Twelve cross members a year, four for each of three furnaces, are to hold the two rails of a carriage track at their gauge of 2,000 mm, both on the fixed track and on the lift table that continues it. The rails lie on beams 100 mm wide, which stand on the gauge lines and reach from 115 to 235 mm above the floor; between them the carriage passes at 245 mm, and one member lies lengthwise above a frame beam 100 mm high with cables up to 10 mm thick on top. One of the four also carries the carriage's end buffer at mid-length, where the travel drive can push level along the track with 2.6 kN at 268 mm above the floor.

The length is the gauge less one beam width: 2,000 - 100 = 1,900 mm. With both ends sawn square, the tie itself sets the distance between the beams when they are welded up. It is S235 box section, 80 x 80 x 4 mm.

The buffer makes the hardest case. Its 2.6 kN at mid-length gives 2.6 kN x 1,900 mm / 4 = 1.24 kN m, or about 44 MPa over 27,800 mm³. The push acts 103 mm above the tie's middle and so twists it as well, which a closed section resists far better than an angle or channel. All four ties take this section, so there is one piece to cut.

Set with its middle at 165 mm, the tie reaches from 125 to 205 mm. That leaves 25 mm above the frame beam for the cables and 40 mm under the carriage, and both ends lie within the beams' height.

The part in CadQuery (millimetres):

```python
"""Rail tie, drawn standing on one end: its length runs up z from 0."""

import cadquery as cq

GAUGE = 2000
TRACK_BEAM = (100, 120, 8)
TIE = (80, 80, 4)

length = GAUGE - TRACK_BEAM[0]

w, h, wall = TIE
bore = (
    cq.Workplane("XY")
    .rect(w - 2 * wall, h - 2 * wall)
    .extrude(length)
    .edges("|Z")
    .fillet(wall)
)
result = (
    cq.Workplane("XY")
    .rect(w, h)
    .extrude(length)
    .edges("|Z")
    .fillet(2 * wall)
    .cut(bore)
)
```
